- We need 300 a year of the piece that joins a grinding spindle's quill to its motor housing and shares out the air.
- Datum: axis and the housing's front face; distances run forward.
- Housing: 60 mm wide, 50 high; bore 45 H7, chamfered for a 45 x 1 O-ring; M3 threads 26.2 mm sideways, 16.5 up and down.
- Quill: 27.98 mm seat; rear flange 41.5 mm across, its front face at 8 mm; air groove from 10.5 to 15 mm. Four M3 screws on a 35 mm circle, at 45 degrees, run on into a block whose rear face is at 18 mm.
- Air, 0.8 bar: M5 fitting on the near side, its stud 4.5 mm deep. It feeds the quill's groove and a housing duct 26.5 mm toward the near side at axis height. Ducts 5 and 10 mm below that one need joining.
- The rotor hangs from the quill with a 0.2 mm air gap.
- A hand leans with 300 N, 83 mm behind the datum.

This piece centres the rotor in a 0.2 mm air gap, so its 44.98 mm spigot and its 28 H6 quill seat are cut in one set-up. It is milled from 6061-T6 bar.

The quill's flange sits in a 42 mm recess against a web 10 mm thick. The hand makes 300 N x 91 mm = 27 N m there. Two flange screws hold it, 33 mm from the flange's far edge, with 27 / (2 x 0.033) = 0.4 kN each.

The M5 port lies 6 mm from the front face, so its 4.2 mm bore opens onto the quill's groove. A second hole, 2.5 mm wide, leads from the port to the first housing duct. Drilled straight, it would meet the port 3.5 mm below the side face, where the fitting's stud blocks it. Slanted by 20 degrees, it arrives 7.9 mm deep. A slot 2.5 mm deep in the rear face joins the other two ducts.

Notches 3 mm deep at the corners sink the M3 heads flush.

The model, in build123d:

```python
"""Front shield. z runs rearward from its front face, 18 mm ahead of the housing's; y is up, and the near side is at -x."""

from math import cos, radians, sin, sqrt
from build123d import *

BODY_W, SIDE_H = 60, 38  # the belly mirrors the roof
CROWN_R, CROWN_W, BLEND_R = 25, 23, 10
SHIELD_L = 18
CORNER_Y, CORNER_Z, NOTCH_R = 26.2, 16.5, 3.2
SHIELD_NOTCH = 3
M3_CLEAR = 3.4
SPIGOT_L, SPIGOT_PLAY = 3, 0.02
SHIELD_RECESS, SHIELD_WEB = 42, 10
PORT_Z, PORT_D, PORT_CORE, PORT_TAP = 6, 5, 4.2, 6  # M5 air port, from the shield's front face
FEED_D, FEED_ANGLE = 2.5, 20  # from the port to the first cooling duct
DUCT_D, DUCT_Y, DUCT_PITCH, CHANNEL_H = 3, 26.5, 5, 2.5  # three passes along the near wall, then out at the rear
SEAT_D = 28
FLANGE_PCD = 35
STATOR_D = 45
CORNERS = [(y, z) for y in (-CORNER_Y, CORNER_Y) for z in (-CORNER_Z, CORNER_Z)]
DUCTS = [(-DUCT_Y, -k * DUCT_PITCH) for k in range(3)]
FLANGE_HOLES = [(FLANGE_PCD / 2 * cos(radians(a)), FLANGE_PCD / 2 * sin(radians(a))) for a in range(45, 360, 90)]
UP = (Align.CENTER, Align.CENTER, Align.MIN)


def body_section():
    crease = (CROWN_W / 2, sqrt(CROWN_R**2 - (CROWN_W / 2) ** 2))
    with BuildSketch() as section:
        with BuildLine() as outline:
            Polyline((BODY_W / 2, 0), (BODY_W / 2, SIDE_H / 2), crease)
            RadiusArc(crease, (-crease[0], crease[1]), -CROWN_R)
            Polyline((-crease[0], crease[1]), (-BODY_W / 2, SIDE_H / 2), (-BODY_W / 2, 0))
            mirror(about=Plane.XZ)
        make_face()
        fillet(section.vertices().filter_by_position(Axis.X, -CROWN_W, CROWN_W), BLEND_R)
    return section.sketch


def corner_notches():
    with BuildSketch() as notches:
        with GridLocations(2 * (CORNER_Y + 2 * NOTCH_R), 2 * (CORNER_Z + 2 * NOTCH_R), 2, 2):
            RectangleRounded(6 * NOTCH_R, 6 * NOTCH_R, NOTCH_R)
    return notches.sketch


def channel(start, end):
    """Turns the cooling air from one duct into the next."""
    with BuildSketch() as slot, Locations((Vector(start) + Vector(end)) / 2):
        SlotCenterToCenter(DUCT_PITCH, DUCT_D, rotation=90)
    return slot.sketch


FEED_WAY, FEED_L = Vector(sin(radians(FEED_ANGLE)), 0, -cos(radians(FEED_ANGLE))), (SHIELD_L - PORT_Z) / cos(radians(FEED_ANGLE))

with BuildPart() as shield:
    extrude(body_section(), SHIELD_L)
    Cylinder((STATOR_D - SPIGOT_PLAY) / 2, SHIELD_L + SPIGOT_L, align=UP)
    extrude(corner_notches(), SHIELD_NOTCH, mode=Mode.SUBTRACT)
    with Locations((0, 0, SHIELD_L + SPIGOT_L)):
        CounterBoreHole(SEAT_D / 2, SHIELD_RECESS / 2, SHIELD_L + SPIGOT_L - SHIELD_WEB)
        with Locations(*CORNERS, *FLANGE_HOLES):
            Hole(M3_CLEAR / 2)
    with Locations(Plane((-BODY_W / 2, 0, PORT_Z), z_dir=(-1, 0, 0))):
        CounterBoreHole(PORT_CORE / 2, PORT_D / 2, PORT_TAP, BODY_W / 2)
    with Locations(Plane((*DUCTS[0], SHIELD_L), z_dir=-FEED_WAY)):
        Hole(FEED_D / 2, FEED_L)
    extrude(channel(*DUCTS[1:]).moved(Pos(Z=SHIELD_L)), -CHANNEL_H, mode=Mode.SUBTRACT)

result = shield.part
```
